This contact joins a power supply's steel case to the chassis' safety earth. It must touch before every other contact, and its path to the case may not depend on solder. Datum in mm: the contact's middle plane, the circuit board's top and the board's rear edge.

The chassis clip takes a blade 5 high and 1.5 thick, centred 6 up. The other contacts' tips reach at most 10.5 behind the edge; this one may reach 13. A plastic wall, 2.5 thick and flush with the edge, has a slot 5.5 x 2 for it.

An M4 threaded stud from the case comes up through the board, 7.5 to the left and 25.5 ahead of the edge. Its top is 1.4 above the board. A screw with an 8 mm head and a toothed washer goes in from above. The board has 2.8 holes at 10.5 and 16.5 ahead of the edge, for holding the contact upright.

A short circuit to the case sends the full fault current through it. Yearly number: 60,000.

One piece of 1.5 mm brass runs from the chassis clip to the stud, so the fault current crosses no solder. It is made in a progressive die, because it needs a bend, and is tinned.

The tip reaches 12.5 mm behind the board's edge, 2 mm further than any other contact. Its nose is bevelled at 20° on both broad faces.

The body stands on the board on two soldered legs, which only hold it upright. From its front a neck 5 mm high runs forward, with the same 7.5 mm² as the blade, so the path has no narrower place there. It ends in a strip 9 mm wide that bends down and then sideways to form a foot.

The foot's underside is 1.4 mm above the board, level with the stud's top, so the screw clamps metal on metal. Its hole is 4.3 mm, and the inner bend radius equals the thickness.

The model, in FreeCAD:

```python
"""Earth blade. x runs to the rear from a point 18.5 ahead of the board's rear edge,
y up from the board's top, z to the right from the contact's middle plane."""

import FreeCAD as App
import Part
from FreeCAD import Vector
from math import cos, radians, tan

BOARD_END = 555.5
BOARD_Z = 5
BOARD_T = 1.6
DECK = BOARD_Z + BOARD_T
HOUSING_H = 12
HOUSING_T = 2.5
EARTH_X = 14.5
BLADE_T = 1.5
BLADE_H = 5
BLADE_Y, EARTH_TIP, BLADE_LEG, BLADE_LEGS, NOSE_ANGLE = 537, 568, 2, (2, 8), 20
EARTH_STUD = (7, 530)
EARTH_STUD_H = 8
LEAD_L = BOARD_T + 1.2

root, tip = BOARD_END - HOUSING_T - BLADE_Y, EARTH_TIP - BLADE_Y
low, high = (HOUSING_H - BLADE_H) / 2, (HOUSING_H + BLADE_H) / 2

# A flat contact that stands on the board, with solder legs and a blade.
outline = [
    (0, 0), (root, 0), (root, low), (tip - 1.5, low), (tip, low + 1.5),
    (tip, high - 1.5), (tip - 1.5, high), (0, high), (0, 0),
]
blade = Part.Face(Part.makePolygon([Vector(x, y, -BLADE_T / 2) for x, y in outline]))
blade = blade.extrude(Vector(0, 0, BLADE_T))
legs = [
    Part.makeBox(BLADE_LEG, LEAD_L, BLADE_T, Vector(x - BLADE_LEG / 2, -LEAD_L, -BLADE_T / 2))
    for x in BLADE_LEGS
]

# the longest; its foot is bolted metal to metal on a stud of its own
along, aside, foot = EARTH_STUD[1] - BLADE_Y, EARTH_STUD[0] - EARTH_X, EARTH_STUD_H - DECK + BLADE_T / 2
top = HOUSING_H - 1
outer, inner = foot - BLADE_T / 2, foot + BLADE_T / 2
bend_y, bend_z = inner + BLADE_T, -BLADE_T / 2 - BLADE_T  # centre of the bend
side = along - 4.5
p1 = Vector(side, top, BLADE_T / 2)
p2 = Vector(side, bend_y, BLADE_T / 2)
p3 = Vector(side, outer, bend_z)
p4 = Vector(side, outer, aside - 4.5)
p5 = Vector(side, inner, aside - 4.5)
p6 = Vector(side, inner, bend_z)
p7 = Vector(side, bend_y, -BLADE_T / 2)
p8 = Vector(side, top, -BLADE_T / 2)
diagonal = BLADE_T * cos(radians(45))
outer_mid = Vector(side, bend_y - 2 * diagonal, bend_z + 2 * diagonal)
inner_mid = Vector(side, bend_y - diagonal, bend_z + diagonal)
profile = Part.Wire([
    Part.LineSegment(p1, p2).toShape(),
    Part.Arc(p2, outer_mid, p3).toShape(),
    Part.LineSegment(p3, p4).toShape(),
    Part.LineSegment(p4, p5).toShape(),
    Part.LineSegment(p5, p6).toShape(),
    Part.Arc(p6, inner_mid, p7).toShape(),
    Part.LineSegment(p7, p8).toShape(),
    Part.LineSegment(p8, p1).toShape(),
])
bracket = Part.Face(profile).extrude(Vector(9, 0, 0))
bridge = Part.makeBox(BLADE_H - along, BLADE_H, BLADE_T, Vector(along, top - BLADE_H, -BLADE_T / 2))
stud_hole = Part.makeCylinder(4.3 / 2, 2 * HOUSING_H, Vector(along, -HOUSING_H, aside), Vector(0, 1, 0))
blade = blade.multiFuse(legs + [bracket, bridge]).removeSplitter().cut(stud_hole)

# The nose tapers on both sides of the sheet.
angle = radians(NOSE_ANGLE)
for s in (-1, 1):
    corners = [
        (tip, s * BLADE_T / 6),
        (tip, s * (BLADE_T / 6 + BLADE_T)),
        (tip - BLADE_T / tan(angle), s * (BLADE_T / 6 + BLADE_T)),
        (tip, s * BLADE_T / 6),
    ]
    wedge = Part.Face(Part.makePolygon([Vector(x, -HOUSING_H, z) for x, z in corners]))
    blade = blade.cut(wedge.extrude(Vector(0, 2 * HOUSING_H, 0)))

result = blade.removeSplitter()
Part.show(result)
```
